- Job: the body-side half of a small robot's left upper arm. It encloses the lift servo and carries one side of the elbow.
- Datum: the shoulder ball's centre, arm hanging; x outward, y rearward, z up. The halves meet at x 0.
- Lift servo: case x ±10, y ±12, z -20 to 10. Its 12 mm horn and idler stick out to y ±15, held by a fork outside the arm.
- Other half: a 1.9 mm peg at y 0, z 17; bosses for 2.2 mm screws at y ±8, z -26.5. Its outline is a 49 mm ball above and 46 mm fore and aft below.
- Ball's side caps: they begin at y ±14.1.
- Elbow: axis along x at z -52; the forearm bends from straight to 80° forward. Its barrel, 37 mm across, ends at x -12; a round 12 mm idler in it ends at x -11, behind a 16.4 mm hole in the barrel's end.
- Above z -14 a cable loop sweeps the space behind the servo, and that between the case's body-side flank and the skin; ahead of y 1 it stays below z 6.
- Loads: 0.9 N m about x and 0.9 N m about y, from servo case to arm.
- 10,000 a year.

The half is a visible cover and a servo mount at once, so it is moulded in ABS with a 1.5 mm skin.

The servo's case lies between two 1.2 mm walls; the front one closes its side of the ball's band. They turn the 0.9 N m about x into a couple on the case; over its 30 mm length that is 30 N at each end. The other half shares it, except at the upper rear: this half has no wall there, and the other takes all 30 N. Thin ribs at z 7.5 and -17.5 back the case's flank, where the torque about y presses with 0.9 / 0.025 = 36 N. The rear wall stops at z -14 and has only the lower rib, because the cable loop needs the space above.

The band ends at y ±13.3, 0.8 mm short of the caps. At the elbow a cheek stands 0.6 mm off the barrel. A hub reaches in from it and takes the idler in a 12.1 mm round seat. It is 13.6 mm outside and bored to 12 mm behind the seat, which leaves a 1 mm wall where it meets the 1.5 mm skin; three 0.8 mm ribs in the bore stop the idler's end. A 15 mm hub with an 8.7 mm bore would stop it on a plain ledge, but its wall would be 3.4 mm thick at the skin and leave a sink mark. The locating peg's post would sink too if it were solid from x -9 to the skin: it is 3.6 mm at its mouth, and its core, drafted 0.55°, goes on to x -15.5, with its tip sloped like the ball and 1.5 mm below the surface. That leaves a 1.1 mm wall at the skin.

Both screws enter from this side, in 4.7 mm wells, so their heads face the body. Two shallow grooves on the band are decoration.

The model, in build123d:

```python
"""Left upper arm inner."""

import math
from functools import cache
from build123d import *

DRAFT, LEAST_DRAFT, LEAN = 0.7, 0.55, 1.5  # on ribs and bosses; in bores and on tall ribs; on skins at their seam
ARM_WALL = 1.5
RIB = 1.2
FIT = 0.1
GAP = 0.6
TIGHT = 0.04
LEAD_IN = 0.4  # at the mouths of sockets and seats
PEG_D, PEG_L, POST_D = 2, 3, 4.3  # locating pegs and their posts
SMALL = dict(d=2.2, length=6.5, pilot=1.7, clear=2.6, boss=4.4, well=4.7)
SERVO_HEAD, SERVO_TAIL, SERVO_W, SERVO_D, SERVO_R = 10, 20, 20, 24, 3
HORN_D = 12
HORN_FLATS = 10.4
HORN_FACE = 15
HORN_GRIP = 2.4
ARM_L, ARM_OFFSET = 52, 4  # the elbow from the ball's centre, downward and outward
BALL_R, BAND, CAP_D = 24.5, 13.5, 39.2
UPPER_ARM = [(5, -13, 13, -10, 20, 0.58), (7.5, -17, 17, -13, 24.3, 0.58), (13, -20, 20, -16, 26.3, 0.59), (22, -22, 22, -18.5, 27, 0.6),
             (36, -23, 23, -19.5, 27.5, 0.6), (74, -23, 23, -19.5, 27.5, 0.6)]
PANEL_W, GROOVE_W, GROOVE_DEEP = 17, 1, 0.35  # the panel lines on the ball's band
ARM_PORT, ARM_PORT_Z = 1.5, -13  # the pin hole below the ball, outside
ARM_SCREWS, ARM_PEG = [(-8, -26.5), (8, -26.5)], (0, 17)  # y, z
CRADLE_FOOT, CRADLE_RIBS, CRADLE_OPEN = -22, (7.5, -17.5), -14  # z of the foot of the lift servo's two walls, of their ribs and of the cable loop's way
CHEEK_R, BARREL_R, BARREL_W, HUB_D = 18, 18.5, 32, 15.2
ARM_SECTOR = (-88, 38)
CUT = Mode.SUBTRACT
DOWN_ACROSS = Plane(origin=(0, 0, 0), x_dir=(0, 1, 0), z_dir=(0, 0, -1))


def tan(degrees):
    return math.tan(math.radians(degrees))


def ring(row, mid=None, side=0, lean=0):
    """A rounded outline of four curves; row: s, u0, u1, v0, v1, fullness toward u0 and u1 (0.55 is an ellipse), slant. With side, the half beyond v = mid."""
    s, u0, u1, v0, v1, k0, k1, slant = row
    u, v, edges = (u0 + u1) / 2, (v0 + v1) / 2 if mid is None else mid, []
    at = lambda a, b: (a, b, s + slant * b)
    for n, (a, b, k) in enumerate([(u1, v1, k1), (u0, v1, k0), (u0, v0, k0), (u1, v0, k1)]):
        poles = [at(a, v), at(a - math.copysign(lean * k * (b - v), a - u), v + k * (b - v)), at(u + k * (a - u), b), at(u, b)]
        if side * (b - v) >= 0:
            edges.append(Edge.make_bezier(*(poles[::-1] if n % 2 else poles)))
    return Wire(edges + [Edge.make_line(edges[-1] @ 1, edges[0] @ 0)] if side else edges)


def sections(rows, inset, count):
    """Evenly spaced rows on smooth curves through the given ones, moved inward by inset, each with the slope of its skin."""
    rows = [(*r[:6], r[6] if len(r) > 6 else r[5], r[7] if len(r) > 7 else 0) for r in rows]
    steps = [math.hypot(b[0] - a[0], max(abs(q - p) for p, q in zip(a[1:5], b[1:5]))) for a, b in zip(rows, rows[1:])]
    rates = [[(q - p) / h for p, q in zip(a, b)] for a, b, h in zip(rows, rows[1:], steps)]
    slopes = [rates[0], *([2 * p * q / (p + q) if p * q > 0 else 0 for p, q in zip(a, b)] for a, b in zip(rates, rates[1:])), rates[-1]]
    even, out = [], []
    for i in range(count):
        run, k = i * sum(steps) / (count - 1), 0
        while k < len(steps) - 1 and run > steps[k]:
            run, k = run - steps[k], k + 1
        t, h = run / steps[k], steps[k]
        even.append([(1 + 2 * t) * (1 - t) ** 2 * a + t * (1 - t) ** 2 * h * p + t * t * (3 - 2 * t) * b + t * t * (t - 1) * h * q
                     for a, b, p, q in zip(rows[k], rows[k + 1], slopes[k], slopes[k + 1])])
    for i, r in enumerate(even):
        a, b, ways = even[max(i - 1, 0)], even[min(i + 1, count - 1)], (-1, 1, -1, 1)
        angles = [math.atan2(way * (b[j] - a[j]), b[0] - a[0]) for j, way in enumerate(ways, 1)]
        mean = sum(angles) / 4
        moves = [inset * min((1 - math.sin(mean) * math.sin(angle)) / math.cos(angle), 1.5) for angle in angles]
        out.append(([r[0] + inset * math.sin(mean), *(e - way * m for e, way, m in zip(r[1:5], ways, moves)), *r[5:]], mean))
    return out


def hull(rows, inset=0, side=0, mid=None, at=Plane.XY, count=10, past=(0, 0)):
    """A smooth solid through rows. side: the half beyond mid, drafted from there; inset: the room inside, which reaches past the seam and past open ends."""
    laid = sections(rows, inset, count)
    laid[0][0][0] -= past[0] * bool(inset)
    laid[-1][0][0] += past[1] * bool(inset)
    seam = mid - 0.3 * side * bool(inset) if side else mid
    return Solid.make_loft([at * ring(row, seam, side, abs(side) * tan(LEAN) / max(math.cos(slope), 0.25)) for row, slope in laid])


def peg(a, b, d, draft=DRAFT):
    """A round pin from a, where it is d across, to b; it grows by the draft on its way."""
    way = Vector(b) - Vector(a)
    plane = Plane(origin=a, z_dir=way)
    return Solid.make_cone(d / 2, d / 2 + way.length * tan(draft), way.length, plane) if draft else Solid.make_cylinder(d / 2, way.length, plane)


def hole(a, b, d):
    return peg(a, b, d, 0)


def led_in(pin, tip, size):
    return pin.chamfer(size, None, [min(pin.edges().filter_by(GeomType.CIRCLE), key=lambda edge: (edge.arc_center - Vector(tip)).length)])


def dowel(a, b, d):
    """A straight peg with a lead-in at b."""
    return led_in(hole(a, b, d), b, 0.3)


def rib(xs, ys, zs, way="+Z", r=0, draft=DRAFT):
    """A block within three ranges that grows by the draft along way; r rounds the edges that run that way."""
    spans, n = [sorted(xs), sorted(ys), sorted(zs)], "XYZ".index(way[1])
    ends, wires = spans[n] if way[0] == "+" else spans[n][::-1], []
    for end, grow in zip(ends, (0, abs(ends[1] - ends[0]) * tan(draft))):
        (u0, u1), (v0, v1) = spans[(n + 1) % 3], spans[(n + 2) % 3]
        corners = [(end, u0 - grow, v0 - grow), (end, u1 + grow, v0 - grow), (end, u1 + grow, v1 + grow), (end, u0 - grow, v1 + grow)]
        face = Face(Wire.make_polygon([c[-n:] + c[:-n] for c in corners]))
        wires.append((face.fillet_2d(r + grow, face.vertices()) if r else face).outer_wire())
    return Solid.make_loft(wires, ruled=True)


def block(xs, ys, zs):
    low = [min(span) for span in (xs, ys, zs)]
    return Solid.make_box(*(abs(b - a) for a, b in (xs, ys, zs)), Plane(origin=low))


def span(size, middle=0):
    return middle - size / 2, middle + size / 2


def ball(r, centre=(0, 0, 0), axis=(0, 1, 0), seam=(0, 0, -1)):
    return Solid.make_sphere(r, Plane(origin=centre, x_dir=seam, z_dir=axis))


def toward(a, b, length):
    return Vector(a) + (Vector(b) - Vector(a)).normalized() * length


def pilot(a, b, screw):
    """A cored hole for a screw, which narrows from its mouth at a."""
    return peg(a, b, screw["pilot"] + 0.05, -LEAST_DRAFT)


def boss(a, b, screw):
    """A screw boss with its mouth at a, cored as deep as a pin bears."""
    return peg(a, b, screw["boss"], LEAST_DRAFT).cut(pilot(a, toward(a, b, 8 * screw["pilot"]), screw))


def peg_hole(a, b, draft=LEAN):
    """A socket for a locating peg, cored on beyond it."""
    return hole(a, toward(a, b, PEG_L), PEG_D).fuse(peg(toward(a, b, PEG_L), b, PEG_D, -draft))


def well(a, b, screw, wall):
    """The wall of a screw well whose floor seats at a."""
    return peg(a, b, screw["well"] + 2 * wall)


def well_bore(a, b, screw, floor):
    return peg(toward(a, b, floor), b, screw["well"]).fuse(hole(toward(a, b, -1), toward(a, b, floor + 1), screw["clear"]))


def horn_socket(plane, deep, play=FIT):
    """The room for a servo horn, from its face at the plane's origin to a lead-in at its mouth; two corners lie on the plane's x."""
    levels = (0, 0), (deep - LEAD_IN, 0), (deep + LEAD_IN, 3 * LEAD_IN)
    hexagons = [Wire.make_polygon([Vector((HORN_FLATS + play + more) / math.sqrt(3), 0, z).rotate(Axis.Z, angle) for angle in range(0, 360, 60)])
                for z, more in levels]
    return plane * Solid.make_loft(hexagons, ruled=True)


def servo_room(plane):
    """The pocket for a servo's case, drafted from its middle toward both flanks."""
    length, flank = (-SERVO_TAIL - FIT / 2, SERVO_HEAD + FIT / 2), SERVO_W / 2 + FIT
    case = rib((length[0] - 0.2, length[1] + 0.2), span(2 * flank), span(SERVO_D + 1), r=SERVO_R + 0.1, draft=0)
    halves = [rib(length, (0, s * (flank + 1)), span(SERVO_D + FIT), sign(-s) + "Y", draft=LEAST_DRAFT) for s in (1, -1)]
    return plane * (case & halves[0].fuse(halves[1]).clean())


def sign(side):
    return "+" if side > 0 else "-"


LIFT_SERVO = Plane(origin=(0, 0, 0), x_dir=(0, 0, 1), z_dir=(0, -1, 0))


def sector(angles, x0, x1, inset=0, draft=0):
    """The wedge between two angles round the elbow's axis, from x0 to x1; it grows by the draft on its way."""
    first, last = angles
    spot = lambda angle, r: Vector(0, -r * math.sin(math.radians(angle)), r * math.cos(math.radians(angle)))
    wires = []
    for x, shift in ((x0, inset), (x1, inset - abs(x1 - x0) * tan(draft))):
        apex = Vector(x, 0, 0) + spot((first + last) / 2, shift / math.sin(math.radians(last - first) / 2))
        wires.append(Wire.make_polygon([apex, *(apex + spot(first + (last - first) * k / 3, 110) for k in range(4))]))
    return Solid.make_loft(wires, ruled=True)


@cache
def upper_arm_skin(side, inset=0):
    """The ball's band and the arm below it, before the elbow is cut."""
    band = ball(BALL_R - inset) & block((-0.3 * side * bool(inset), 40 * side), (-40, 40), (-40, 40))
    return band.fuse(hull(UPPER_ARM, inset, side, 0, DOWN_ACROSS, 12, (0, 2))).clean()


def cap_seats(side):
    seat = ball(BALL_R + GAP).fuse(hole((0, -40, 0), (0, 40, 0), CAP_D + 2 * GAP))
    return [seat & rib((-side, 40 * side), (s * (BAND - 0.2), s * 39), (-40, 40), sign(side) + "X", draft=-LEAST_DRAFT) for s in (1, -1)]


def elbow_room(side):
    return peg((ARM_OFFSET + side * (BARREL_W / 2 + GAP), 0, -ARM_L), (-side, 0, -ARM_L), 2 * (BARREL_R + GAP), LEAST_DRAFT)


def upper_arm_half(side):
    """The outer or the inner half: it cradles the lift servo, and its cheek holds the elbow servo's horn or idler."""
    way, far, elbow = sign(side) + "X", 32 * side, Pos(0, 0, -ARM_L)
    face = ARM_OFFSET + side * HORN_FACE
    mouth = face - side * HORN_GRIP
    kept = lambda inset, draft: elbow * sector(ARM_SECTOR, -side, far, inset, draft).fuse(peg((-side, 0, 0), (far, 0, 0), 2 * (CHEEK_R - inset) - 0.3, draft))
    hub = peg((mouth, 0, -ARM_L), (far, 0, -ARM_L), HUB_D - 0.2 if side > 0 else HORN_D + 1.6)  # thin round the idler, so that the skin doesn't sink
    tops = {-1: BALL_R, 1: BALL_R if side > 0 else CRADLE_OPEN}  # the cable loop sweeps the upper rear of the inner half, which stays free
    ribs = [rib((side / 2, far), (s * SERVO_D / 2, s * (SERVO_D / 2 + RIB)), (CRADLE_FOOT, top), way, draft=LEAST_DRAFT)
            .cut(hole((0, -BALL_R, 0), (0, BALL_R, 0), HORN_D + 2 * GAP)) for s, top in tops.items()]
    ribs += [rib((side * (SERVO_W / 2 - 1), far), (s * 8, s * (SERVO_D + RIB) / 2), span(RIB - 0.2, z), way, draft=LEAST_DRAFT)
             for s, top in tops.items() for z in CRADLE_RIBS if z < top]
    ribs += [rib((side / 2, far), span(RIB - 0.2), zs, way, draft=LEAST_DRAFT) for zs in ((SERVO_HEAD - 3, ARM_PEG[1]), (-SERVO_TAIL - 2, -SERVO_TAIL + 3))]
    ribs.append(peg((0, *ARM_PEG), (far, *ARM_PEG), POST_D - (0.3 if side > 0 else 0.7), LEAST_DRAFT))
    ribs += [boss((0, *at), (far, *at), SMALL) if side > 0 else well((0, *at), (far, *at), SMALL, RIB) for at in ARM_SCREWS]
    with BuildPart() as arm:
        add(upper_arm_skin(side) & kept(0, DRAFT))
        add((upper_arm_skin(side, ARM_WALL) & kept(ARM_WALL - 0.2, -DRAFT)).cut(*ribs, hub), mode=CUT)
        add(elbow_room(side).cut(hub), mode=CUT)
        add([*cap_seats(side), servo_room(LIFT_SERVO)], mode=CUT)
        roots = arm.edges().filter_by(lambda edge: (edge @ 0.5).Z > SERVO_HEAD and abs(abs((edge @ 0.5).Y) - SERVO_D / 2) < 2 * FIT)
        fillet(roots.filter_by(lambda edge: abs((edge @ 0.5).length - BALL_R + ARM_WALL) < FIT), ARM_WALL / 2)  # where the walls meet the band
        if side > 0:
            add(peg((mouth - side, 0, -ARM_L), (face + side * 6.6, 0, -ARM_L), HORN_FLATS - 1.7, -DRAFT), mode=CUT)
            add(horn_socket(Plane(origin=(face + FIT, 0, -ARM_L), x_dir=(0, 0, 1), z_dir=(-1, 0, 0)), HORN_GRIP + FIT, -TIGHT), mode=CUT)
            add(dowel((1, *ARM_PEG), (0.2 - PEG_L, *ARM_PEG), PEG_D - FIT))
            add(hole((SERVO_W, 0, ARM_PORT_Z), (far, 0, ARM_PORT_Z), ARM_PORT), mode=CUT)
        else:
            stops = [elbow * rib((face, far), (HORN_D / 2 - 2, HORN_D / 2 + 1), span(0.8), way, draft=LEAST_DRAFT).rotate(Axis.X, angle)
                     for angle in (0, 120, 240)]  # for the idler's end
            # The hub's bore and the post's core both end at the inside of the skin
            add((upper_arm_skin(side, ARM_WALL) & peg((mouth - side, 0, -ARM_L), (far, 0, -ARM_L), HORN_D, -DRAFT)).cut(*stops), mode=CUT)
            add([hole((face - FIT, 0, -ARM_L), (mouth + 1, 0, -ARM_L), HORN_D + FIT),
                 ball(BALL_R - ARM_WALL) & peg_hole((0, *ARM_PEG), (far, *ARM_PEG), LEAST_DRAFT)], mode=CUT)
            add([well_bore((0, *at), (far, *at), SMALL, ARM_WALL) for at in ARM_SCREWS], mode=CUT)
            lines = [block((1, -30), span(GROOVE_W, y), (5, 30)).cut(ball(BALL_R - GROOVE_DEEP)) for y in span(PANEL_W)]
            add(lines, mode=CUT)
    return arm.part


@cache
def make_left_upper_arm_inner():
    return upper_arm_half(-1)


result = make_left_upper_arm_inner()
```
